Background: the luggage and electronics trunk of an open shuttle sits over the rear wheels. Between trunk floor and body side a gap is left above each wheel, and this part closes it.

Positions are from the vehicle's centreline, and heights from the top of the cross beams.
- Two 40 mm square steel beams bound the gap, with faces 425 mm apart. Their corners are rounded by 4 mm.
- The aluminium trunk floor lies on the beams and ends at 450 mm. It needs a 10 mm lap beneath it for a rubber seal.
- A 1.5 mm steel wall stands on the part, with its outer face at 543 mm. The plastic body side begins at 545 mm.
- One of each pair carries a welded M8 earth stud.
- Water and stones come from below.
- 200 a year, the same for left and right.

This is a lid over a wheel, welded into a steel frame, so flat mild steel sheet is enough. It is laser-cut to a plain rectangle, 425 x 103 mm, and needs no bend.

The length fills the space between the beams, so both ends can be welded to them. The width runs from 440 mm, which gives the floor seal its 10 mm lap, to 543 mm, flush with the standing wall and 2 mm clear of the plastic side. The top face sits 4 mm below the beam tops. There the sheet's end still meets the flat of the beam's side and not its rounded corner, and the gap under the floor has room for the seal.

At 2 mm it stops stones and takes the stud's weld. Having no holes, one blank serves both sides. It is powder coated after welding, with the earth stud's thread and seat masked, because powder would insulate the joint.

The model, in CadQuery:

```python
"""Arch plate. x is measured from the vehicle's centreline and y from midway between the beams; z = 0 is the underside, 6 below the beam tops."""

import cadquery as cq

SHEET_T = 2
REAR_PILLAR_Y = 2865
PANEL_IN = 545

BEAMS = (0, 180, REAR_PILLAR_Y, 3330)
GUARD = (440, PANEL_IN - 2)

half = (BEAMS[3] - BEAMS[2]) / 2 - 20

result = (
    cq.Workplane("XY")
    .moveTo((GUARD[0] + GUARD[1]) / 2, 0)
    .rect(GUARD[1] - GUARD[0], 2 * half)
    .extrude(SHEET_T)
)
```
